Where a survey drone's wing panel meets the fuselage, an end rib passes its loads to a joiner tube and a locking pin; two per aircraft, 120 a year. Measured aft from the leading edge and up from the chord line, a 28 mm spar tube passes at 66 and 9.5 mm, an 80 x 25 mm box tube with 4 mm corners is centred at 140 and 12.5 mm, and a 7.9 mm pin is glued in at 265 and 9.5 mm. The rib fits inside a 0.8 mm skin of NACA 4414 section with a 345 mm chord, thickened on each side by a wedge that grows from nothing at the leading edge to 1.3 mm at the trailing edge. In a 3.8 g pull-up the joiner presses on the spar here with 610 N. A lift rotor at full thrust twists the panel by 78 N m, which the pin must hold.

The pin stands 199 mm behind the spar, so 78 N m puts 390 N on it. In 6 mm plywood it bears on 8 x 6 mm, 8 MPa, which birch stands. A 3 mm rib would double that. Plywood also glues well to carbon tube and skin, and a laser cuts the profile and all openings in one setting.

The spar hole is 28.2 mm and the box opening 80.2 x 25.2 mm, both with 0.1 mm all round for glue. The pin's hole is 8 mm, which leaves 0.05 mm all round for glue. About 7 mm of wood or more remains between these openings and the skins, and about 20 mm between spar and box, where the loads cross from one to the other.

There are no lightening holes: the box opening already takes out the middle. The outline lies 0.9 mm inside the wing's surface, for skin and glue, and stops at 98% of the chord.

The part in CadQuery (millimetres):

```python
"""Wing root rib."""

import math
import cadquery as cq

GLUE = 0.1  # bond line
LENGTH, ROOT, TIP = 1515, 345, 235
THICK, CAMBER = 0.14, 0.04  # NACA 4414
SPAR_Y, SPAR_Z, SPAR_D = 66, 9.5, 28
PIN_Y, PIN_Z = 265, 9.5
PLUG_Y, PLUG_Z = 140, 12.5
EDGE, SKIN = 1.3, 0.8
INSIDE = SKIN + GLUE
END_RIB = 6
TORQUE_BOX = (80, 25)
BOX_R = 4
PIN_D = 8


def chord(x):
    """Chord at x."""
    return ROOT + (TIP - ROOT) * x / LENGTH


def ordinate(s, length, side):
    """Height of the upper (1) or lower (-1) surface at the share s of a chord: the NACA four-digit rule, thickened on each side by EDGE times s."""
    half = 5 * THICK * (0.2969 * math.sqrt(s) - 0.126 * s - 0.3516 * s ** 2 + 0.2843 * s ** 3 - 0.1036 * s ** 4)
    camber = CAMBER * ((0.8 * s - s * s) / 0.16 if s < 0.4 else (0.2 + 0.8 * s - s * s) / 0.36)
    return (camber + side * half) * length + side * EDGE * s


def foil_side(length, side, wall, end, count=16):
    """One surface from the leading edge to the share end of the chord, wall inside the skin."""
    points = [cq.Vector(wall, 0, 0)]
    for k in range(1, count + 1):
        s = end * (k / count) ** 2
        y = ordinate(s, length, side)
        tilt = math.atan((ordinate(s * 1.001, length, side) - y) / (s * 0.001 * length))
        points.append(cq.Vector(s * length + side * wall * math.sin(tilt), y - side * wall * math.cos(tilt), 0))
    tangents = [cq.Vector(0, points[1].y, 0), points[-1] - points[-2]]
    return cq.Edge.makeSpline(points, tangents, parameters=list(range(len(points))), scale=False)


def foil(x, wall, end):
    upper, lower = (foil_side(chord(x), side, wall, end) for side in (1, -1))
    tail = cq.Edge.makeLine(upper.endPoint(), lower.endPoint())
    return cq.Wire.assembleEdges([upper, tail, lower])


def box_outline(inset):
    """The torque box's section, inset from its outside, about its own axis."""
    width, height = (size - 2 * inset for size in TORQUE_BOX)
    return cq.Sketch().rect(width, height).vertices().fillet(BOX_R - inset)


def make_wing_root_rib():
    """The rib as a flat pattern: x aft, y up."""
    outline = (
        cq.Sketch()
        .face(foil(END_RIB, INSIDE, 0.98))
        .push([(SPAR_Y, SPAR_Z)])
        .circle(SPAR_D / 2 + GLUE, mode="s")
        .push([(PIN_Y, PIN_Z)])
        .circle(PIN_D / 2, mode="s")
        .push([(PLUG_Y, PLUG_Z)])
        .face(box_outline(-GLUE), mode="s")
        .reset()
        .clean()
    )
    return cq.Workplane("XY").placeSketch(outline).extrude(END_RIB)


result = make_wing_root_rib()
```
